The hollow arm of a robot is screwed to the turning output faces of two gear units, 1,300 mm apart. Something has to centre the arm on each of them.

- Each gear unit has a central bore of 52 mm, open for at least 60 mm behind its output face.
- The arm has a reamed hole of 25 mm on the same axis, 16 mm deep from that output face. Round the hole, the arm's surface is set back 2 mm from the face.
- The part stays in the arm when the arm comes off.
- Screws carry the working torque by friction. This part only locates, and may have to bear the arm's weight of some 300 kg while the screws go in.
- At one joint, gear oil is filled through the arm's hole and has to get past the part.
- Yearly need: 1,000, all alike.

Locating in two bores of different size calls for a stepped plug. The shank is ground to 25.03, a press fit in the arm's hole, and is 12 mm long, so it ends 2 mm short of the bottom. The head is 51.96 across and slides into the gear unit's 52 mm bore with 0.04 mm of play.

The shoulder between them rests on the arm's surface, which is set back 2 mm. The head is therefore 14 mm long, to stand 12 mm into the bore. That is enough to bear the arm's weight: 3 kN over 52 x 12 mm is only 5 MPa. It doesn't keep the arm from tipping off: the arm's centre of gravity lies some 80 mm outside the output face, which makes about 240 N m, and nothing holds the head in its bore. So the arm must stay in the crane's slings until screws hold it to the face.

A 14 mm hole right through lets the oil pass. Both joints get the same bush, though only one needs the hole. Chamfers of 1 mm lead in both ends. I turn it from C45 bar, which holds a ground fit well, and blacken it.

CAD program (CadQuery, mm):

```python
"""Centring bush."""

import cadquery as cq

LAND = 2
BUSH_D = 52
BUSH_SHANK = 25
BUSH_L = 12

# flange and shank, each with a lead-in chamfer
bush = (
    cq.Workplane("XY", origin=(0, 0, -BUSH_L))
    .circle((BUSH_D - 0.04) / 2)
    .extrude(BUSH_L + LAND)
    .faces("<Z")
    .edges()
    .chamfer(1)
    .faces(">Z")
    .workplane()
    .circle((BUSH_SHANK + 0.03) / 2)
    .extrude(BUSH_L)
    .faces(">Z")
    .edges()
    .chamfer(1)
)

# the oil passes it
result = (
    bush.faces(">Z")
    .workplane()
    .hole(14)
    .faces("<Z or >Z")
    .edges(cq.selectors.RadiusNthSelector(0))
    .chamfer(0.5)
)
```
